Each end of a wafer lift's stroke is sensed by a slotted optical switch, which needs a mount on a vertical wall that lets its beam be set 2.5 mm up or down; at two per lift, that is 200 mounts a year. The switch has 3 mm thick ears with 3.2 mm holes 19 mm apart, level with the beam, and stands 11 mm high with a slot 8 mm deep; the wall has two M3 threads, 14 mm apart and 13 mm below the beam's middle setting. A moving flag reaches into the slot to 11.15 mm from the wall, and the strip that carries it passes 18.65 mm from the wall; a back plate and a passing rail block leave 15.5 mm behind the switch's centre line and 17 mm in front, and the only loads come from the screws, in dry air.

Thickness decides whether the flag works. At 6 mm, the slot's floor lies 6 + 3 = 9 mm from the wall, 2.15 mm beyond the flag's tip. The switch's outer end lies at 17 mm, 1.65 mm short of the strip. The flag then covers 5.85 mm of the slot's depth. The same 6 mm gives the switch's M3 screws enough thread, so they need no nuts behind the plate.

The plate is a 26 mm square, milled from 6061-T6 aluminium and anodised. It fits between back plate and rail block with at least 2.5 mm to spare. Two M3 threads, 19 mm apart, lie level with the beam.

Two upright slots, 3.4 mm wide, lie 13 mm below them. Their centres run 5 mm, which gives the 2.5 mm of setting each way. With the slots below the switch, their screws stay within reach while it is in place, so the beam can be set against the real flag.

The part in CadQuery (millimetres):

```python
"""Sensor plate."""

import cadquery as cq

CLEAR = {3: 3.4, 4: 4.5, 5: 5.5, 6: 6.6}
PLATE_CORNER = 2
SENSOR_HOLES = 19
SENSOR_PLATE, SENSOR_PLATE_DROP, SENSOR_PLATE_T, SENSOR_SET, SENSOR_SLOTS = 26, 8, 6, 2.5, [(-7, -13), (7, -13)]

# Is set along z on the guide wall at x = 0; the beam lies at z = 0
plate = (
    cq.Workplane("YZ")
    .center(0, -SENSOR_PLATE_DROP)
    .rect(SENSOR_PLATE, SENSOR_PLATE)
    .extrude(-SENSOR_PLATE_T)
    .edges("|X")
    .fillet(PLATE_CORNER)
)
holes = (
    cq.Workplane("YZ")
    .rarray(SENSOR_HOLES, 1, 2, 1)
    .circle(3 / 2)
    .extrude(-SENSOR_PLATE_T)
)
slots = (
    cq.Workplane("YZ")
    .pushPoints(SENSOR_SLOTS)
    .slot2D(2 * SENSOR_SET + CLEAR[3], CLEAR[3], 90)
    .extrude(-SENSOR_PLATE_T)
)

result = plate.cut(holes).cut(slots)
```
